Needed: the plate that isolates the live circuit of a thyristor module from its earthed base, yet lets the heat through. Positions are from the plate's centre.

- On top: copper conductors within 14 × 60 mm. Below: a copper foil of 15 × 61 mm. Both are bonded directly to the plate at about 1,070 °C.
- Two chips at y = ±14.5 mm each send 150 W through about 150 mm². The plate may cost 16 K at most.
- It holds 2,500 V AC for one minute between its faces. Gel covers the edges; the surface path between top and bottom copper is at least 1.6 mm.
- The case leaves a room of 16.7 × 64.9 mm round it.
- It sits in a product with a tight cost aim, at 200,000 a year.

Alumina insulates, survives the bonding furnace and is the cheaper of the usual substrate ceramics.

Thickness is a balance between heat and voltage. At 0.38 mm the drop is 0.38 / (0.024 × 150) × 150 = 15.8 K, only just within the limit. At 0.63 mm it would be 26 K, well over it. The test peak of 3,540 V gives 9.3 kV/mm in 0.38 mm, which dense alumina should stand; every plate's test will show it.

The outline is 16 × 62 mm. That leaves 1 mm beyond the conductors and 0.5 mm beyond the foil, so the path round the edge is 1.88 mm. About 0.35 mm remains to the case at each side.

Tape casting and firing suit a flat plate of one thickness, so it has no steps or holes. Corners have a 0.5 mm radius. The faces stay bare, since the copper's own oxide makes the bond.

The model, in OpenSCAD:

```openscad
// Ceramic.

$fn = 96;

CERAMIC_W = 16;
CERAMIC_L = 62;
CERAMIC_T = 0.38;
LAND_R = 0.5;

module rounded_rectangle(w, l, r) {
    offset(r = r)
        square([w - 2 * r, l - 2 * r], center = true);
}

linear_extrude(height = CERAMIC_T)
    rounded_rectangle(CERAMIC_W, CERAMIC_L, LAND_R);
```
